- Seals the top lid of a vehicle's electrics box against splashing water and dust (IP54).
- Datum: centre of the opening.
- Opening in the box: 550 × 410 mm with 20 mm corner radii.
- The lid is flat and reaches 315 mm lengthwise and 245 mm sideways from the centre.
- Six M5 screws at 0 and ±295 mm lengthwise, ±225 mm sideways. Each passes a spacer sleeve 10 mm in diameter and 4 mm high, which fixes the gap.
- The lid is thin sheet, with up to 450 mm between screws, so the seal must press gently.
- It is opened only for repairs, and should survive being reused.
- 200 a year.

The spacers hold the gap at 4 mm whatever the mechanic's torque, so the thickness sets the squeeze. Foam 6 mm thick is pressed by a third. It follows uneven sheet and pushes back softly, which a thin lid needs; solid rubber would bow it still more between the screws.

The frame fills the whole overlap, from the opening to the lid's edge, and is 40 mm wide. Fourteen 11 mm holes lie in the middle of that band and clear the sleeves by 0.5 mm all round. They leave 14.5 mm of foam on either side.

It is cut by laser in one piece, so there are no corner joints to leak. The brief's six screws alone would leave 450 mm between them at the short ends, and there the gasket would not stay pressed. Soft closed-cell foam, squeezed by a third, pushes back with about 0.02 N/mm², or 0.8 N per mm of the 40 mm band. The lid is 2 mm aluminium; even if half its length helps to carry this, I = 315 × 2³ / 12 = 210 mm⁴, and a steady push would bow it by 5 × 0.8 × 450⁴ / (384 × 70,000 × 210) = 29 mm. The squeeze is only 2 mm, so the lid would rise until the foam is all but slack, and water could enter. On the long sides, with 295 mm between screws, the same sum with half the lid's width gives 7 mm, so most of the squeeze would be lost there too.

So the gasket has eight more holes, which bring the screws to about 150 mm apart: at ±147.5 mm lengthwise on both long sides, and at ±75 mm sideways on both short ends. The designers of the lid and the box are asked for the same eight places: 5.5 mm holes in the lid and M5 rivet nuts in the box, each with a screw and a spacer sleeve like the first six. Over 150 mm only a narrower strip of the lid helps, say 75 mm: I = 75 × 2³ / 12 = 50 mm⁴, and a steady push would bow it by 5 × 0.8 × 150⁴ / (384 × 70,000 × 50) = 1.5 mm. The foam eases as the lid rises, so the lid stops at 1.5 / (1 + 1.5 / 2) = 0.9 mm, and about 1.1 mm of the squeeze is left. Whether the foam then keeps water out all round has to be tested with water.

CAD program (CadQuery, mm):

```python
"""Lid gasket."""

import cadquery as cq

FOAM_T = 6
LID = (630, 490)
LID_RIM = 40
# About 150 apart, so that the foam cannot lift the thin lid between them: the long sides, then the short ends
SIDES = (-1, 1)  # left, right
LID_SCREWS = [(k * (LID[0] - LID_RIM) / 2, s * (LID[1] - LID_RIM) / 2) for k in (-1, -0.5, 0, 0.5, 1) for s in SIDES]
LID_SCREWS += [(s * (LID[0] - LID_RIM) / 2, k * (LID[1] - LID_RIM) / 6) for k in SIDES for s in SIDES]


def square(long, wide, thick, radius):
    return cq.Workplane("XY").rect(long, wide).extrude(thick).edges("|Z").fillet(radius)


size = LID
thick = FOAM_T
screws = LID_SCREWS
d = 11
window = square(LID[0] - 2 * LID_RIM, LID[1] - 2 * LID_RIM, thick, 20)

plate = square(*size, thick, 10).cut(window)
holes = cq.Workplane("XY").pushPoints(screws).circle(d / 2).extrude(thick)

result = plate.cut(holes)
```
